Design the fixed foot of a 12 kg welding robot, 2,000 a year. It carries the main bearing and houses that axis's motor and oil-bathed gears.

Heights are from the foot; the turning axis is x = y = 0, x forward, y left. Four M16 hold it on a 300 mm square. The 240 mm bearing sits at 236 on ten M8, 222 mm circle. Below it turns a 200 mm gear ring, teeth down to 210. A sleeve enters from below: face at 172, 160 mm pilot, six M5 on a 174 mm circle. A 70 mm pinion cartridge enters from the right at x 50, height 198, face y -126, with four M8 at ±36 by ±22 mm. The adjoining gear case is held by four M6, two at height 200, x -12 and 112, and two at height 148, x -10 and 110. It carries a motor, 100 mm square and 202 long, reaching inside at x 50, height 85.5, with sockets that stand out to the rear, the upper by 22 mm and the lower by 18 mm. A 200 × 140 mm connector panel closes the rear at x -152, centred at y -8, height 102, on four M6 spaced 184 × 124 mm. Peak loads are 1,000 N m turning and 1,200 N m tilting.

Bearing and pinion must keep their places while 1,200 N m tilts the arm, and the same piece must hold oil and a motor. Cast iron gives the stiffness, puts the weight low, and takes threads well. Sand casting round one core makes the hollow box, with side walls of roughly 10 mm. The roof round the gear chamber is solid, from 18 mm thick at its edge to 43 mm at the neck, and the foundry must feed it with risers, or it shrinks porous beside the oil.

A 22 mm thick foot, 343 mm square, takes the four bolts. Above the box a 250 mm neck carries the bearing on a milled seat 4 mm deep. Two ribs brace the neck against the box's left corners. The ring turns in a 204 mm chamber, 2 mm clear all round; the sleeve closes its floor from below. Its six threads go through that 7 mm floor into the oil, so their screws are set with a sealing thread lock.

The right wall is one milled face for both cartridge and gear case, so the pinion's bore stands square to it. A window beneath lets the motor in, with a notch for its sockets. The notch's lower corner is slanted along the edge of the gear case's flange, which laps the wall there by 1.4 mm. A square corner would reach 4 mm past the flange and leave a slit 20 mm long, open to dust and spatter. The lower socket clears the slant by 0.9 mm; the motor has 3 mm on each side in the window, and is held toward the front as its sockets pass. The rear window, 172 × 120 mm, gives hands and plugs a way to the cables. Faces are cast with machining stock, and the outside is painted.

CAD program (build123d, mm):

```python
"""Base."""

from collections import namedtuple
from functools import cache
from math import acos, atan2, copysign, cos, dist, radians, sin, tan, tau
from build123d import *
from build123d import draft as taper

PITCH = {3: 0.5, 4: 0.7, 5: 0.8, 6: 1, 8: 1.25, 10: 1.5, 12: 1.75, 16: 2}  # ISO 261
CLEAR = {3: 3.4, 4: 4.5, 5: 5.5, 6: 6.6, 8: 9, 10: 11, 16: 18}  # ISO 273 medium, but M16 has 18 instead of 17.5
LEAD_IN = 0.5
WIDE_PLAY = 0.1
DRILL_POINT = 140
DRAFT = 1.5
STOCK = 3
Hypoid = namedtuple("Hypoid", "starts teeth hand inside outside offset height lead tip root floor top deep cutter")
Bolts = namedtuple("Bolts", "m length circle count first")
J1_SET = Hypoid(3, 49, -1, 160, 200, 50, 15, 27, 35.2, 24, 2.1, 2.6, 3.4, 3)
J1_BEARING = (120, 240, 28)
J1_OUTER = Bolts(8, 50, 222, 10, -18)
J1_SLEEVE_BOLTS = Bolts(5, 12, 174, 6, 0)
FOOT = 343
FOOT_T = 22
FOOT_HOLES = 300
BASE_FRONT, BASE_REAR, BASE_LEFT, BASE_RIGHT = 167, -152, 142, -126
BASE_EAVES, BASE_ROOF, BASE_DECK, NECK_D, J1_SEAT = 187, 212, 172, 250, 236
J1_PITCH_Z = 213
PANEL_W = 200
PANEL_H = 140
PANEL_Z = 102


def polar(r, angle, at=(0, 0)):
    return at[0] + r * cos(radians(angle)), at[1] + r * sin(radians(angle))


def bolt_circle(d, count, first=0, at=(0, 0)):
    return [polar(d / 2, first + 360 * k / count, at) for k in range(count)]


def grid(xs, ys):
    return [(x, y) for x in xs for y in ys]


def corners(*points):
    """The outline of a polygon whose corners (x, y, radius) are rounded."""
    out = []
    for a, b, c in zip(points[-1:] + points[:-1], points, points[1:] + points[:1]):
        u, v = Vector(a[0] - b[0], a[1] - b[1]).normalized(), Vector(c[0] - b[0], c[1] - b[1]).normalized()
        r, turn = b[2] if len(b) > 2 else 0, v.cross(u).Z
        centre = Vector(b[0], b[1]) + (u + v) * (r / abs(turn))
        out.append((centre.X, centre.Y, copysign(r, turn)))
    return out


def oblong(x0, x1, y0, y1, r=0):
    return corners((x0, y0, r), (x1, y0, r), (x1, y1, r), (x0, y1, r))


def grown(outline, by):
    return [(x, y, r + by) for x, y, r in outline]


def tangents(outline):
    """For each circle of an outline: where its arc starts, its middle, where it ends, its radius and its angle."""
    normals = [atan2(b[1] - a[1], b[0] - a[0]) - acos((a[2] - b[2]) / dist(a[:2], b[:2])) for a, b in zip(outline, outline[1:] + outline[:1])]
    arcs = []
    for (x, y, r), first, last in zip(outline, normals[-1:] + normals[:-1], normals):
        turn = (last - first) % tau if r > 0 else -((first - last) % tau)
        arcs.append((*[(x + r * cos(first + turn * t), y + r * sin(first + turn * t)) for t in (0, 0.5, 1)], r, turn))
    return arcs


def sketch(outline, plane=Plane.XY, z=0):
    with BuildSketch(plane.offset(z)) as drawn:
        if len(outline) == 1:
            with Locations(outline[0][:2]):
                Circle(outline[0][2])
        else:
            arcs = tangents(outline)
            with BuildLine():
                for (start, middle, end, r, _), following in zip(arcs, arcs[1:] + arcs[:1]):
                    if r:
                        ThreePointArc(start, middle, end)
                    Line(end, following[0])
            make_face()
    return drawn.sketch


def pad(outline, z0, z1, plane=Plane.XY, draft=0, edge=0):
    """The outline extruded from z0 to z1, where it is smaller by its draft and has a rounded edge."""
    way = plane.z_dir * copysign(1, z1 - z0)
    with BuildPart() as p:
        extrude(sketch(outline, plane, z0), abs(z1 - z0), dir=way)
        if draft:
            taper([f for f in p.faces() if abs(f.normal_at().dot(way)) < 0.5], Plane(plane.offset(z0).origin, z_dir=way), draft)
        if edge:
            fillet(p.faces().sort_by(Axis((0, 0, 0), way))[-1].edges(), edge)
    return p.part


def lofted(sections, plane=Plane.XY, ruled=True):
    """A solid through outlines, each at its height over the plane."""
    with BuildPart() as p:
        loft([sketch(outline, plane, z) for z, outline in sections], ruled=ruled)
    return p.part


def chamfered(profile):
    """The points (radius, z) of a turned profile that is given as (diameter, z, chamfer)."""
    points, out = [Vector(p[0] / 2, p[1]) for p in profile], []
    for k, (p, here) in enumerate(zip(profile, points)):
        near = (points[k - 1], points[(k + 1) % len(points)])
        out += [here + (q - here).normalized() * p[2] for q in near] if len(p) > 2 and p[2] else [here]
    return [(q.X, q.Y) for q in out]


def turned(profile, plane=Plane.XY):
    with BuildPart() as p:
        with BuildSketch(Plane(plane.origin, plane.x_dir, -plane.y_dir)):
            Polygon(*chamfered(profile), align=None)
        revolve(axis=Axis(plane.origin, plane.z_dir))
    return p.part


def ring(bore, outside, z0, z1, edge=0):
    return [(bore, z0, edge * bool(bore)), (outside, z0, edge), (outside, z1, edge), (bore, z1, edge * bool(bore))]


Feature = namedtuple("Feature", "kind name where size depth top more")


def faced(name, outline, top=0, stock=4, tool=0):
    return Feature("face", name, outline, tool, stock, top - stock, None)


def pocket(name, outline, depth, top=0, tool=0):
    return Feature("pocket", name, outline, tool, depth, top, None)


def seat(name, d, depth, top=0, at=(0, 0), cored=0, lead=LEAD_IN):
    return Feature("seat", name, [at], d, depth, top, (cored, lead))


def drilled(name, d, depth, points, top=0):
    return Feature("drill", name, points, d, depth, top, None)


def sunk(name, d, depth, points, top=0):
    return Feature("sink", name, points, d, depth, top, None)


def tapped(name, m, depth, points, top=0):
    return Feature("tap", name, points, m, depth, top, (round(m - PITCH[m] + 0.01, 1), depth + 2 * PITCH[m]))


def cutters(plane, f):
    """What one feature takes away."""
    if f.kind in ("face", "pocket"):
        return [pad(f.where, -f.top - f.depth, -f.top, plane)]
    d, z = f.size, -f.depth
    point = lambda across: across / 2 * tan(radians(90 - DRILL_POINT / 2))
    if f.kind == "seat" and f.more[1]:
        profile = [(0, z), (d, z), (d, -f.more[1]), (d + 2 * f.more[1], 0), (0, 0)]
    elif f.kind in ("tap", "ream"):
        core, deep = f.more
        profile = [(0, -deep - point(core)), (core, -deep), (core, z), (d, z), (d, 0), (0, 0)]
    elif f.kind == "groove":
        profile = ring(f.more, d, z, 0)
    elif f.kind == "cone":
        profile = [(0, z), (d, 0), (0, 0)]
    else:
        profile = [(0, z - point(d) * (f.kind == "drill")), (d, z), (d, 0), (0, 0)]
    tool = turned(profile)
    return [tool.moved(plane.location * Pos(x, y, -f.top)) for x, y in f.where]


def machine(*sides):
    """Cuts the features of each side from the part that is being built."""
    for plane, features in sides:
        for f in features:
            add(cutters(plane, f), mode=Mode.SUBTRACT, clean=False)


def top(z, x=0, y=0):
    return Plane((x, y, z), (1, 0, 0), (0, 0, 1))


def right(y, x=0, z=0):
    return Plane((x, y, z), (1, 0, 0), (0, -1, 0))


def front(x, y=0, z=0):
    return Plane((x, y, z), (0, 1, 0), (1, 0, 0))


def behind(plane, by=0):
    """The same plane seen from its other side; points on it are flipped."""
    return Plane(plane.offset(by).origin, -plane.x_dir, -plane.z_dir)


def spots(bolts, at=(0, 0)):
    return bolt_circle(bolts.circle, bolts.count, bolts.first, at)


FOOT_SPOTS = grid(*[(-FOOT_HOLES / 2, FOOT_HOLES / 2)] * 2)
CARTRIDGE_D = 70
J1_CASE = right(BASE_RIGHT, J1_SET.offset, J1_PITCH_Z - J1_SET.height)
CARTRIDGE_SCREWS, CASE_SCREWS = grid((-36, 36), (-22, 22)), grid((-62, 62), [2]) + grid((-60, 60), [-50])


def base_plan(inset, r=8):
    """The box in plan: its left corners are cut off for the foot bolts, and its right wall stays upright for the gear case."""
    x0, x1, y0, y1 = BASE_REAR - 7 + min(inset, 4 + inset / 2), BASE_FRONT - inset, BASE_RIGHT - 7 + min(inset, 4 + inset / 30), BASE_LEFT - inset
    return corners((x0, y0, r), (x1, y0, r), (x1, y1 - 32, r), (x1 - 40, y1, r), (x0 + 36, y1, r), (x0, y1 - 30, r))


PANEL = behind(front(BASE_REAR, -8, PANEL_Z))
PANEL_SCREWS = grid((8 - PANEL_W / 2, PANEL_W / 2 - 8), (8 - PANEL_H / 2, PANEL_H / 2 - 8))
BASE_RIBS = (41, 138)  # they brace the neck against the left corners of the box
J1_FILLER, FILLER_DEEP = (-28, 226 - PANEL_Z), 32  # filled until it runs over, the oil covers the mesh
BASE_SIDES = [
    (behind(top(0)), [faced("foot", oblong(*[-FOOT / 2 - 2, FOOT / 2 + 2] * 2)), seat("sleeve face", 190, STOCK + 1, BASE_DECK - STOCK - 1, cored=148, lead=0),
                      drilled("foot holes", CLEAR[16], FOOT_T + 3, FOOT_SPOTS), tapped("sleeve threads", 5, 10, spots(J1_SLEEVE_BOLTS), BASE_DECK)]),
    (top(J1_SEAT + 4), [faced("neck", [(0, 0, NECK_D / 2 + 4)]), seat("bearing seat", J1_BEARING[1] + WIDE_PLAY, 4, cored=190), seat("gear chamber", 204, J1_SEAT - BASE_DECK - 7, 4, cored=148, lead=0),
                        seat("sleeve pilot", 160, 10, J1_SEAT - BASE_DECK - 4, cored=148, lead=0), sunk("washer seats", 32, 30, FOOT_SPOTS, J1_SEAT - FOOT_T - 26), tapped("bearing threads", 8, 17.5, spots(J1_OUTER), 4)]),
    (J1_CASE, [faced("gear case face", oblong(-230, 140, FOOT_T + 2.5 - J1_CASE.origin.Z, 58, 11), stock=8, tool=20), seat("cartridge bore", CARTRIDGE_D, 26, lead=1), sunk("pinion way", 37, 30, [(0, 0)], 24),
               pocket("motor window", corners((-66.2, -140, 9), (-53, -140, 2), (-53, -165, 9), (53, -165, 9), (53, -60, 9), (-53, -60, 9), (-53, -86, 2), (-75, -86, 9), (-75, -117.5, 9)), 15),  # the notch's slanted corner stays under the gear case's flange
               tapped("cartridge threads", 8, 16.5, CARTRIDGE_SCREWS), tapped("gear case threads", 6, 15, CASE_SCREWS)]),
    (PANEL, [faced("panel face", oblong(-150, 140, FOOT_T + 8 - PANEL_Z, 112, 11), stock=8, tool=20), pocket("panel window", oblong(14 - PANEL_W / 2, PANEL_W / 2 - 14, 10 - PANEL_H / 2, PANEL_H / 2 - 10, 11), 16),
             tapped("panel threads", 6, 15, PANEL_SCREWS), sunk("plug seat", 15, 6, [J1_FILLER], FILLER_DEEP - 6), tapped("oil port", 10, 9, [J1_FILLER], FILLER_DEEP), drilled("oil way", 6, 24, [J1_FILLER], FILLER_DEEP)])]


@cache
def base_outside():
    with BuildPart() as p:
        add(pad(oblong(*[-FOOT / 2, FOOT / 2] * 2, 20), -STOCK, FOOT_T + 2, draft=DRAFT, edge=3))
        add(lofted([(FOOT_T - 2, base_plan(0)), (BASE_EAVES, base_plan(4)), (BASE_ROOF, base_plan(32))]))
        add(pad([(0, 0, NECK_D / 2 + 0.5)], BASE_EAVES, J1_SEAT + 4 + STOCK, draft=1))
        add(pad(oblong(60, 140, -52, 52, 10), BASE_EAVES, J1_SEAT + 2, draft=3, edge=4))
        add(pad(oblong(0, 2 * J1_SET.offset, BASE_RIGHT - 4, -56, 6), BASE_EAVES - 60, J1_SEAT + 3.5, draft=1, edge=4))
        for angle in BASE_RIBS:
            add(lofted([(BASE_EAVES - 1, oblong(104, 179, -16, 16, 4)), (J1_SEAT + 1, oblong(104, 128, -13, 13, 4))]).moved(Rot(0, 0, angle)))
    return p.part


BASE_ROOM = corners((-141, -115, 14), (157, -115, 3), (157, 105, 14), (123, 132, 14), (-116, 132, 14), (-141, 110, 14))


def base_room():
    with BuildPart() as p:
        add(lofted([(-STOCK - 30, grown(BASE_ROOM, 1.2)), (-STOCK, grown(BASE_ROOM, 2)), (BASE_DECK - STOCK, grown(BASE_ROOM, -2.5))]))
        add(turned([(0, 160), (152, 160), (152, BASE_DECK + 11), (196, BASE_DECK + 11), (196, J1_SEAT + 7), (192, J1_SEAT + 35), (0, J1_SEAT + 35)]))
        add(pad([(0, 0, CARTRIDGE_D / 2 + 8)], 0, -32, J1_CASE) & pad(base_plan(0), 0, BASE_DECK), mode=Mode.SUBTRACT)
    return p.part


outside = base_outside()
rooms = [base_room()]
sides = BASE_SIDES

with BuildPart() as p:
    add(outside)
    for room in rooms:
        add(room, mode=Mode.SUBTRACT)
    machine(*sides)

result = p.part
```
